Each robot has two brush drives, so 200,000 of these a year; the right one is the left one turned half round. The piece joins a 32 mm motor to three gears and holds both on the chassis. From the motor's shaft on its face, x toward the brush and z down, the gears turn on 2 mm pins at x 15, 30 and 45, have tip radii of 12.3, 11.8 and 11.8 mm, and need the room to z 17, where a cover follows. From the floor to z 12.6 the last gear is only a hub 5.3 mm across. The motor has a 6.2 mm boss and two M2.5 threads 17 mm apart. Chassis bosses end at z 2, at (6, ±20) and (41, 18.5). A switch sits at z −1.2 with holes at (48.6, 9.9) and (55.3, 3.2) on the left, and mirrored in y on the right. A jammed brush puts 0.2 N m on the last gear.

At 0.2 N m the last mesh, at 11.4 mm radius, carries 17.5 N. Only the pins need a firm hold, so ABS will do: it is stiff, shrinks little, and grips the pins in 1.98 mm holes that run through the 2 mm floor and are closed behind it by the motor or a small boss.

The plan is two arcs and their tangents, 15.8 mm in radius at the motor and 14.2 mm at the brush. The wall is 1.8 mm at the floor and thins to about 1.3 mm at the rim through draft. That leaves 0.6 mm or more round the last gear. Collars 0.6 mm high keep the first two gears off the floor; the last one bears on the end of its pin. The screw bosses of the switch rise inside to z 5.2, beside that gear's hub and short of its teeth.

Three ears rest on the chassis bosses. I give the case two switch seats, one on each side of its centreline, and use one of them. So a single mould serves left and right.

The part in CadQuery (millimetres):

```python
"""Brush case."""

import math
import cadquery as cq

WALL = 2
DRAFT, DEEP_DRAFT = 1, 0.6  # the second for tall ribs, bosses and cores
SIDES = (-1, 1)  # left, right
LARGE_CLEAR = 2.9
SMALL_PILOT = 1.8
SMALL_BOSS = 4.6
PIN_SNUG = 1.98
BUMPER_TRAVEL = 4.5
SHOULDER = 45
TONGUE_R = 151
FIRST, BRUSH_STAGE = (0.5, 12, 48), (0.6, 12, 38)
CASE_WALL = 1.8
COLLAR_D = 3.8
COLLAR_H = 0.6
MOTOR_PITCH = 17
MOTOR_BOSS = 6.2
BRUSH_X = 97
BRUSH_Y = 87.5
BRUSH_TOP = 39.5  # face of the brush motor
BRUSH_PITCH = BRUSH_STAGE[0] * (BRUSH_STAGE[1] + BRUSH_STAGE[2]) / 2
BRUSH_PINS = [FIRST[0] * (FIRST[1] + FIRST[2]) / 2 + n * BRUSH_PITCH for n in range(3)]
BRUSH_CASE_R = (15.8, 14.2)
BRUSH_DEPTH = 17
BRUSH_EARS = [(6, 20), (6, -20), (41, 18.5)]
BRUSH_SCREWS = [(-10, 0), (30, 16), (30, -16)]
SWITCH_PITCH = 9.5
SWITCH_HOLE = 2.35
SWITCH_TIP = 7
SWITCH_PRESSED = 7.8  # at the stops; the lever trips at 8.8 +- 0.8 from the holes, and lets go by 10.4
SWITCH_FREE = SWITCH_PRESSED + BUMPER_TRAVEL * math.sin(math.radians(SHOULDER))  # 11
BUMP_SWITCH = (SWITCH_TIP, TONGUE_R - SWITCH_FREE, BRUSH_TOP + 1.2)  # on the brush case, in the shoulder's frame


def lean(height, draft=DRAFT):
    return abs(height) * math.tan(math.radians(draft))


def polar(radius, angle):
    return radius * math.cos(math.radians(angle)), radius * math.sin(math.radians(angle))


def span(middle, size):
    return middle - size / 2, middle + size / 2


def posts(points, d, zs, draft=DRAFT):
    """Round bosses or cored holes; d holds at the second height, their tip."""
    foot, top = sorted(zs)
    root = d / 2 + lean(top - foot, draft)
    if draft:
        radii = (root, d / 2) if zs[0] < zs[1] else (d / 2, root)
        post = cq.Solid.makeCone(*radii, top - foot, cq.Vector(0, 0, foot))
    else:
        post = cq.Solid.makeCylinder(d / 2, top - foot, cq.Vector(0, 0, foot))
    return cq.Workplane("XY").pushPoints(points).eachpoint(lambda place: post.moved(place))


def seats(body, points, d, zs, draft=0):
    """Holes for pins and bushes, with a lead-in at the first height, where d holds."""
    lead_in = (zs[0], zs[0] + math.copysign(0.3, zs[1] - zs[0]))
    return (
        body
        .cut(posts(points, d - 2 * lean(zs[1] - zs[0], draft), zs, draft))
        .cut(posts(points, d - 2 * lean(0.3, draft), lead_in, 45))
    )


def pilots(body, points, d, zs):
    """Tapered holes for thread-forming screws."""
    return seats(body, points, d, zs, DEEP_DRAFT)


def spot(place, x, y):
    """Where a point of a placed unit lies in plan."""
    return (place * cq.Location((x, y, 0))).toTuple()[0][:2]


def brush_place(side):
    """A brush drive: z along the motor shaft, downward; x toward the brush."""
    origin = (side * (BRUSH_X - BRUSH_PINS[2]), BRUSH_Y, BRUSH_TOP)
    return cq.Location(cq.Plane(origin=origin, xDir=(side, 0, 0), normal=(0, 0, -1)))


def rim_place(side, angle):
    """At the robot's centre; y points outward, so many degrees ahead of that side."""
    return cq.Location((0, 0, 0), (0, 0, 1), side * (angle - 90))


def case_plan(length, radii, z, grow=0):
    """Two arcs and their tangents."""
    near, far = radii[0] + grow, radii[1] + grow
    angle = math.degrees(math.acos((near - far) / length))
    (x0, y0), (x1, y1) = polar(near, angle), polar(far, angle)
    return (
        cq.Workplane("XY", origin=(0, 0, z))
        .moveTo(x0, y0)
        .threePointArc((-near, 0), (x0, -y0))
        .lineTo(length + x1, -y1)
        .threePointArc((length + far, 0), (length + x1, y1))
        .close()
    )


def drafted_case(length, radii, zs, grows):
    """The case's plan, drafted from the first height to the second."""
    sections = [case_plan(length, radii, z, grow).val() for z, grow in zip(zs, grows)]
    return cq.Workplane(obj=cq.Solid.makeLoft(sections, True))


def gear_case(length, radii, depth, pins, screws, motor_screw):
    """The deep half of a gear case: the motor sits on its floor at z = 0."""
    slope = lean(depth - WALL)
    pin_points = [(x, 0) for x in pins]
    pocket = (
        drafted_case(length, radii, (WALL, depth), (-CASE_WALL, slope - CASE_WALL))
        .faces("<Z").edges().fillet(CASE_WALL / 2)
    )
    body = (
        case_plan(length, radii, 0).extrude(WALL)
        .union(drafted_case(length, radii, (WALL, depth), (0, -slope)))
        .cut(pocket)
        .union(posts(screws, SMALL_BOSS, (0, depth)))
        .union(posts(pin_points, 4.4, (0, -1.2), 0))
        .union(posts(pin_points, COLLAR_D, (WALL, WALL + COLLAR_H), 0))
    )
    body = pilots(body, screws, SMALL_PILOT, (depth, WALL))
    body = seats(body, pin_points, PIN_SNUG, (WALL + COLLAR_H, 0))
    return (
        body
        .cut(posts([(0, 0)], MOTOR_BOSS + 0.1, (0, WALL), 0))
        .cut(posts([(0, side * MOTOR_PITCH / 2) for side in SIDES], motor_screw + 0.2, (0, WALL), 0))
    )


case = gear_case(BRUSH_PINS[2], BRUSH_CASE_R, BRUSH_DEPTH, BRUSH_PINS, BRUSH_SCREWS, 2.5)
for x, y in BRUSH_EARS:
    inner, outer = 10, abs(y) + 3.5
    ear = (
        cq.Workplane("XY")
        .box(7, outer - inner, WALL, centered=(True, True, False))
        .edges("|Z").fillet(3.4)
        .translate((x, math.copysign((inner + outer) / 2, y), 0))
    )
    case = case.union(ear)
case = (
    case
    .cut(posts([(0, 0)], 32.4, (-2, 0), 0))
    .cut(posts(BRUSH_EARS, LARGE_CLEAR, (0, WALL), 0))
)

# seats for the bumper's switch; the same case serves left and right
seat = BRUSH_TOP - BUMP_SWITCH[2]
to_case = [brush_place(side).inverse * rim_place(side, SHOULDER) for side in SIDES]
pegs, screws = (
    [spot(place, side * x, BUMP_SWITCH[1]) for side, place in zip(SIDES, to_case)]
    for x in span(BUMP_SWITCH[0], SWITCH_PITCH)
)
case = (
    case
    .union(posts(pegs, 3.6, (0, seat), 0))
    .union(posts(pegs, SWITCH_HOLE - 0.1, (seat, seat - 2.8), 0))
    .union(posts(screws, SMALL_BOSS, (0, seat), 0))
    .union(posts(screws, SMALL_BOSS, (WALL, seat + 6.4)))
)
case = pilots(case, screws, SMALL_PILOT, (seat, seat + 5.2))

result = case
```
